This is the printed front of a temperature controller; it carries the legends and frames the displays. It lies in a recess 88.4 mm square and 0.25 deep, with 1 mm corner radii. From the recess's centre, a display of 50.3 × 19 sits 26 up, and one of 40.2 × 16 sits 6 right and 6 up. Four Ø3 lamps lie 10 down, at 15 left and 5, 15 and 25 right. Four Ø10 keys lie 30.5 down, at 30 left, 0, 15 and 30 right; they stand 0.8 mm proud and move when pressed. Two small moulding holes, 41 above and below the centre, must be hidden. Fingers touch it daily, and it is wiped with alcohol. 1,200 a year.

Film 0.25 thick, adhesive and ink included, fills the recess flush, so no edge stands up for a cloth to lift. I choose printed polycarbonate 0.175 thick with a self-adhesive back of 0.05, together 0.225 before the ink, 88 mm square, which leaves 0.2 mm all round for laying it in.

The keys must come through, so they need holes anyway. I cut openings for displays and lamps as well, each 0.25 larger all round than what it frames; the displays then show without a film that could scratch in front of them. Everywhere else the film is whole and covers the two moulding holes.

Between the two displays this leaves a web only 2 mm wide. That is too narrow for the maker's steel-rule dies, so the film is cut by laser, which also needs no tool when a legend or a window changes.

The part in CadQuery (millimetres):

```python
"""Overlay."""

import cadquery as cq

OVERLAY, OVERLAY_T = 88, 0.25
UPPER_DISPLAY = (50.3, 19)
UPPER_DISPLAY_AT = (0, 26)
LOWER_DISPLAY = (40.2, 16)
LOWER_DISPLAY_AT = (6, 6)
LAMPS = [(x, -10) for x in (-15, 5, 15, 25)]
KEYS, KEY_D = [(x, -30.5) for x in (-30, 0, 15, 30)], 10


def controller_openings(play):
    """Windows for displays, lamps and keys."""
    openings = cq.Workplane("XY")
    for size, at in ((UPPER_DISPLAY, UPPER_DISPLAY_AT), (LOWER_DISPLAY, LOWER_DISPLAY_AT)):
        openings = (
            openings.pushPoints([at])
            .rect(size[0] + 2 * play, size[1] + 2 * play)
            .extrude(OVERLAY_T)
        )
    return (
        openings.pushPoints(LAMPS)
        .circle(3 / 2 + play)
        .extrude(OVERLAY_T)
        .pushPoints(KEYS)
        .circle(KEY_D / 2 + play)
        .extrude(OVERLAY_T)
    )


overlay = (
    cq.Workplane("XY")
    .box(OVERLAY, OVERLAY, OVERLAY_T, centered=(True, True, False))
    .edges("|Z")
    .fillet(1)
    .cut(controller_openings(0.25))
)

result = overlay
```
